Wanted: a short cross member, low in the bed of a machining centre, that passes a leg's force into the two long members beside it.

Datum is the inner face of the left side beam, x = 0. The inner long member's face is at x = 480. At three of the five places a leg, 140 across the bed and 250 along it, stands under the member with its centre at x = 180 and its top 340 above the floor. It pushes up with 8 kN, and its foot's screw stands 138 nearer the side beam, which adds 1.1 kN m of tipping. The leg is a tube with 8 walls, open at the top, and has a 6.5 vent of its own. The other two places have no leg.

Three rungs lie above, with their undersides 100 above the leg's top; stay below them. Along the bed there is room for 300. Everything is joined for good and painted together. Make 200 a year.

The leg is 250 long, so I want a member as wide as the leg and not a narrow one that its outer walls would miss. A flat-lying tube of 250 x 100 x 6 in S235 does that and just fits under the rungs.

The true push acts 42 from the side beam, so that end takes 7.3 kN. The moment at the leg is 7,300 x 180 = 1.31 million N mm, and on a modulus of about 144,000 mm³ that makes 9 MPa. Bending from the 8 kN alone is about 0.01 mm, so the leg frame stays stiff.

It is sawn square to 480 and welded at both ends. The only hole is a 6.5 mm vent in the underside, so that trapped air doesn't blow through the last weld. It is at mid-length, x = 240, so where a leg stands it opens into the leg: the leg's wall starts at 242 and leaves about 5 of the 6.5 open, and the air goes out by the leg's own vent. The two places without a leg use the same piece, which keeps one saw stop for all 200.

CAD program (build123d, mm):

```python
"""Left low member. The origin is its middle, 240 from the side beam's inner face and 50 above the leg's top; z is up."""

from build123d import *

UP = (0, 0, 1)
DOWN = (0, 0, -1)
RIGHT = (1, 0, 0)
BACK = (0, 1, 0)
BED_W = 1500
SIDE = (160, 280, 10)
STRINGER = (120, 220, 8)
LOW = (250, 100, 6)
BED_IN = BED_W / 2 - SIDE[0]
STRINGER_X = -50
BAYS = {"Left": (-BED_IN, STRINGER_X - STRINGER[0] / 2), "Right": (STRINGER_X + STRINGER[0] / 2, BED_IN)}
HANGING = (Align.CENTER, Align.CENTER, Align.MAX)


def spot(point, normal=UP, x=None):
    """A place whose z axis is the normal."""
    return Plane(point, x_dir=x or (BACK if abs(normal[0]) > 0.5 else RIGHT), z_dir=normal).location


def holes(points, normal, d, depth, counterbore=None, lead_in=0):
    """Holes into the face that looks along the normal."""
    with Locations(*[spot(p, normal) for p in points]):
        Cylinder(d / 2, depth, align=HANGING, mode=Mode.SUBTRACT)
        if counterbore:
            Cylinder(counterbore[0] / 2, counterbore[1], align=HANGING, mode=Mode.SUBTRACT)
        if lead_in:
            Cone(d / 2, d / 2 + lead_in, lead_in, align=HANGING, mode=Mode.SUBTRACT)


ACROSS = {"X": Plane.YZ, "Y": Plane.XZ, "Z": Plane.XY}


def tube(section, axis, length, vent=True):
    """A cold-formed hollow section about the origin, with a vent for welding in its underside or back."""
    width, height, wall = section
    with BuildSketch(ACROSS[axis]) as sketch:
        RectangleRounded(width, height, 1.5 * wall)
        RectangleRounded(width - 2 * wall, height - 2 * wall, 0.5 * wall, mode=Mode.SUBTRACT)
    extrude(sketch.sketch, length / 2, both=True)
    if vent:
        holes(*(([(0, height / 2, 0)], BACK) if axis == "Z" else ([(0, 0, -height / 2)], DOWN)), 6.5, wall)


def span(bay):
    return BAYS[bay][1] - BAYS[bay][0]


section = LOW
axis = "X"
length = span("Left")

with BuildPart() as part:
    tube(section, axis, length)

result = part.part
```
